A filler-wire guide has to travel beside a TIG torch and stay parallel to it. Please design the link between the two. The welder must be able to slide and turn it on the torch to aim the wire, then lock it.

The torch barrel is 22 mm in diameter. Counted from its upper shoulder, another clamp occupies the first 30 mm and the gas cup starts at 116 mm. The wire guide has an 8 mm shank below a 12 mm shoulder, which sits 50 mm down. Its axis is 26 mm to the side of the torch's and 8 mm further out. Whatever locks it must be reached from the outer side.

Forces are small, about 20 N from the wire and its liner. Spatter and warmth come with the place. 1,500 a year.

Parallel axes come from boring both holes in one set-up, so this is a single plate of 6061-T6, milled all round. It is 12 mm thick. The guide's shoulder rests on its upper face, 50 mm down the torch, and takes the push of the wire.

The bores are 22 and 8 mm. The outline follows them with 7 mm of wall round the torch and 6 mm round the guide, and its corners are rounded.

Each bore has an M5 set screw from the outer edge, with 6 to 7 mm of thread. Set screws are enough for 20 N, need no slit, and free each part separately: one lets the clamp slide and turn on the torch, the other releases the guide.

The part in build123d (millimetres):

```python
"""Guide clamp. Z runs down the torch, whose upper shoulder is at z = 22 and whose axis is at x = 0, y = 50; y points to the outer side. The clamp's upper face is therefore the one at z = 72."""

import math
from typing import NamedTuple
from build123d import *

Y = Vector(0, 1, 0)
Z = Vector(0, 0, 1)
METRIC = {3: (0.5, 3.4, 5.5, 2.5, 6.5), 4: (0.7, 4.5, 7, 3, 8), 5: (0.8, 5.5, 8.5, 4, 10), 6: (1, 6.6, 10, 5, 11),
          8: (1.25, 9, 13, 6, 15), 10: (1.5, 11, 16, 8, 18), 12: (1.75, 13.5, 18, 10, 20), 16: (2, 18, 24, 14, 34)}
WASHERS = {4: (4.3, 9, 0.8), 5: (5.3, 10, 1), 6: (6.4, 12, 1.6), 8: (8.4, 16, 1.6)}  # ISO 7089: bore, outside, thickness


class Bolts(NamedTuple):
    """Like screws: thread, length, clamped thickness, the way to the driver, the seats of the heads, whether these lie on washers, and a fine pitch."""
    size: int
    length: float
    grip: float
    way: Vector
    points: list
    washers: bool = False
    fine: float = 0

    def moved(self, place):
        return self._replace(way=aim(place, self.way), points=[spot(place, p) for p in self.points])

    def within(self, place):
        return self.moved(place.inverse())

    @property
    def pitch(self):
        return self.fine or METRIC[self.size][0]

    @property
    def thread_depth(self):
        return self.length - self.grip + 2 * self.pitch

    @property
    def counterbore(self):
        return WASHERS[self.size][1] + 1 if self.washers else METRIC[self.size][4]

    @property
    def seats(self):
        """The same pattern under the washers, if it has any."""
        t = WASHERS[self.size][2] if self.washers else 0
        return self._replace(grip=self.grip - t, points=[Vector(p) - self.way * t for p in self.points])

    @property
    def mouths(self):
        return [Vector(p) - self.way * self.grip for p in self.points]


class Bore(NamedTuple):
    """A stepped bore: the middle of its mouth, the way out, and (diameter, depth) of each step."""
    at: tuple
    way: Vector
    steps: list


def spot(place, point):
    return (place * Pos(*point)).position


def aim(place, way):
    return spot(place, way) - place.position


def top(z):
    return Plane.XY.offset(z)


def axial(at, way):
    return Plane(Vector(at), z_dir=way)


DRAFT = 1.5
LEAD_IN = 0.5
TORCH_D = 22
TORCH_OFF = 50
GUIDE_D, GUIDE_AT = 8, (26, 58)
GUIDE_CLAMP, GUIDE_CLAMP_Z = [(-18, 32, 10), (20, 32, 10), (36, 48, 6), (36, 68, 6), (-18, 68, 10)], (72, 84)
GUIDE_SCREWS = [Bolts(5, 8, 1, Y, [(0, TORCH_OFF + TORCH_D / 2 + 8, 78)]), Bolts(5, 8, 2, Y, [(GUIDE_AT[0], GUIDE_AT[1] + GUIDE_D / 2 + 8, 78)])]


def corners(points):
    """Each corner (u, v, radius) as the place where its round starts, its middle and its end. A negative radius is a chamfer."""
    out = []
    for before, here, after in zip([points[-1], *points], points, [*points[1:], points[0]]):
        at, radius = Vector(*here[:2]), here[2] if len(here) > 2 else 0
        a, b = (Vector(*before[:2]) - at).normalized(), (Vector(*after[:2]) - at).normalized()
        half = math.acos(max(-1, min(1, a.dot(b)))) / 2
        back = radius / math.tan(half) if radius > 0 else -radius
        middle = at + (a + b).normalized() * (radius / math.sin(half) - radius) if radius > 0 else None
        out.append((at + a * back, middle, at + b * back))
    return out


def anticlockwise(points):
    area = sum(a[0] * b[1] - b[0] * a[1] for a, b in zip(points, [*points[1:], points[0]]))
    return list(points) if area > 0 else list(points)[::-1]


def sketch(points, plane=Plane.XY):
    """A face with straight sides and rounded or chamfered corners."""
    turns, edges = corners(anticlockwise(points)), []
    for (start, middle, end), (following, _, _) in zip(turns, [*turns[1:], turns[0]]):
        if middle is not None:
            edges.append(Edge.make_three_point_arc(start, middle, end))
        elif (end - start).length > 1e-6:
            edges.append(Edge.make_line(start, end))
        if (following - end).length > 1e-6:
            edges.append(Edge.make_line(end, following))
    return Face(Wire(edges)).moved(Location(plane))


def slope(length, angle=DRAFT):
    return abs(length) * math.tan(math.radians(angle))


def holes(profile, points, way):
    cutter = Solid.revolve(sketch(profile, Plane.XZ), 360, Axis.Z)
    add([cutter.moved(Location(axial(p, way))) for p in points], mode=Mode.SUBTRACT)


def bored(bore):
    """Cuts a stepped bore, with a lead-in at each step."""
    profile, mouth = [(0, 0)], 0
    for d, depth in bore.steps:
        profile += [(d / 2 + LEAD_IN, -mouth), (d / 2, -mouth - LEAD_IN), (d / 2, -depth)]
        mouth = depth
    holes([*profile, (0, -mouth)], [bore.at], bore.way)


def tapped(bolts, through=0):
    """Cuts the screws' tapped holes: blind, with the drill's run-out and point, or through a wall."""
    r, core, deep = bolts.size / 2, (bolts.size - bolts.pitch) / 2, bolts.thread_depth
    drilled = deep + 2 * bolts.pitch
    end = [(r, -through), (0, -through)] if through else [(r, -deep), (core, -deep), (core, -drilled), (0, -drilled - slope(core, 20))]
    holes([(0, 0), (r, 0), *end], bolts.mouths, bolts.way)


GUIDE_BORES = [Bore((*at, GUIDE_CLAMP_Z[1]), Z, [(d, GUIDE_CLAMP_Z[1] - GUIDE_CLAMP_Z[0])]) for at, d in (((0, TORCH_OFF), TORCH_D), (GUIDE_AT, GUIDE_D))]

with BuildPart() as clamp:
    extrude(sketch(GUIDE_CLAMP, top(GUIDE_CLAMP_Z[0])), GUIDE_CLAMP_Z[1] - GUIDE_CLAMP_Z[0])
    for bore, screw in zip(GUIDE_BORES, GUIDE_SCREWS):
        bored(bore)
        tapped(screw, through=8)

result = clamp.part
```
